- Holds a 250 g safety laser scanner at the end of a driverless cart. Its scan plane must be set level with the floor after fitting.
- Datum: cart's centreline and rail top. Support: the upright leg of an angle, 8 mm thick, its top 120 mm up, tapped M6 at ±28 mm, 98 mm up, reached from behind. The end panel lies on the leg's front. The other leg runs inward, its top 68 mm up.
- Scanner: back face 60 x 50 mm, 60 mm deep, 88 mm high with its hood, its foot 145 mm up, two M4 threads at ±22 mm, 170 mm up. An M12 plug, 15 mm across, leaves the middle of its back.
- The scanner stands out through a window in the end panel, 66 mm wide, from 142 to 236 mm up. Dust and swarf should not blow in there.
- 60 a year.

Levelling decides the two lower holes. They are upright slots with 6 mm between end centres, so one side can go up 3 mm and the other down 3. Over 56 mm that alone would tilt the scanner by about 6° either way, but the window leaves it 3 mm at each side. The top of its 50 mm base, 97 mm above the slots' middle, touches there at about 1.8°. That is still enough for a welded frame. Tilt fore and aft has no adjustment and would need shims.

The plate is 4 mm S235, laser cut and painted. It rises only 72 mm from its screws to the scanner's, so it stays stiff under 250 g without a bend.

At 90 x 170 mm it is larger than the fixings need. It stands behind the panel's window, overlaps it by 12 mm at each side and 10 above, and so stops swarf that flies straight in. But the angle's leg keeps it 8 mm behind the panel, and through an open gap of that size dust and swarf would blow in at both sides and above. So soft closed-cell foam strip, 10 mm wide and 12 thick, is glued to its front before it is fitted, along the top edge and down both sides to the leg's top, 44 mm above the plate's lower edge; the panel squeezes it to 8 mm. The foam tilts the plate back a little, which the slots cannot take out. So the scan plane is levelled with the panel on, and if it then looks up, shims go between the leg and the plate's lower edge. A 22 mm hole lets the M12 plug through, with room to grip the cable's end.

CAD program (FreeCAD, mm):

```python
"""Scanner plate, drawn lying flat: y is the height above the rail top, and the scanner sits on the upper face."""

import FreeCAD as App
import Part
from FreeCAD import Vector

SCANNER_Z = 145
SCANNER_BASE = 50
SCANNER_SCREW = 22
SHEET = 4
SCANNER_PLATE, SCANNER_PLATE_Z, SCANNER_SLOT_X, SCANNER_SLOT_Z = (90, 170), 76, 28, 98
CLEAR = {3: 3.2, 4: 4.5, 5: 5.5, 6: 6.6, 8: 9, 10: 11, 16: 17.5, 20: 22}  # ISO 273


def pair(x, y=0):
    return [(-x, y), (x, y)]


def upright_slot(x, y, spacing, width):
    r, h = width / 2, spacing / 2
    a, b = Vector(x + r, y - h, 0), Vector(x + r, y + h, 0)
    c, d = Vector(x - r, y + h, 0), Vector(x - r, y - h, 0)
    wire = Part.Wire([
        Part.LineSegment(a, b).toShape(),
        Part.Arc(b, Vector(x, y + h + r, 0), c).toShape(),
        Part.LineSegment(c, d).toShape(),
        Part.Arc(d, Vector(x, y - h - r, 0), a).toShape(),
    ])
    return Part.Face(wire).extrude(Vector(0, 0, SHEET))


SCANNER_SCREWS = pair(SCANNER_SCREW, SCANNER_Z + SCANNER_BASE / 2)

holes = [upright_slot(x, y, 6, CLEAR[6]) for x, y in pair(SCANNER_SLOT_X, SCANNER_SLOT_Z)]  # levels the scan plane
holes += [Part.makeCylinder(CLEAR[4] / 2, SHEET, Vector(x, y, 0)) for x, y in SCANNER_SCREWS]
holes.append(Part.makeCylinder(11, SHEET, Vector(0, SCANNER_Z + SCANNER_BASE / 2, 0)))

width, height = SCANNER_PLATE
plate = Part.makeBox(width, height, SHEET, Vector(-width / 2, SCANNER_PLATE_Z, 0))  # foam strip on the upper face, along the top and down both sides to y = 120, seals it to the panel
plate = plate.makeFillet(6, [e for e in plate.Edges if e.BoundBox.ZLength > SHEET / 2])

result = plate.cut(holes)
Part.show(result)
```
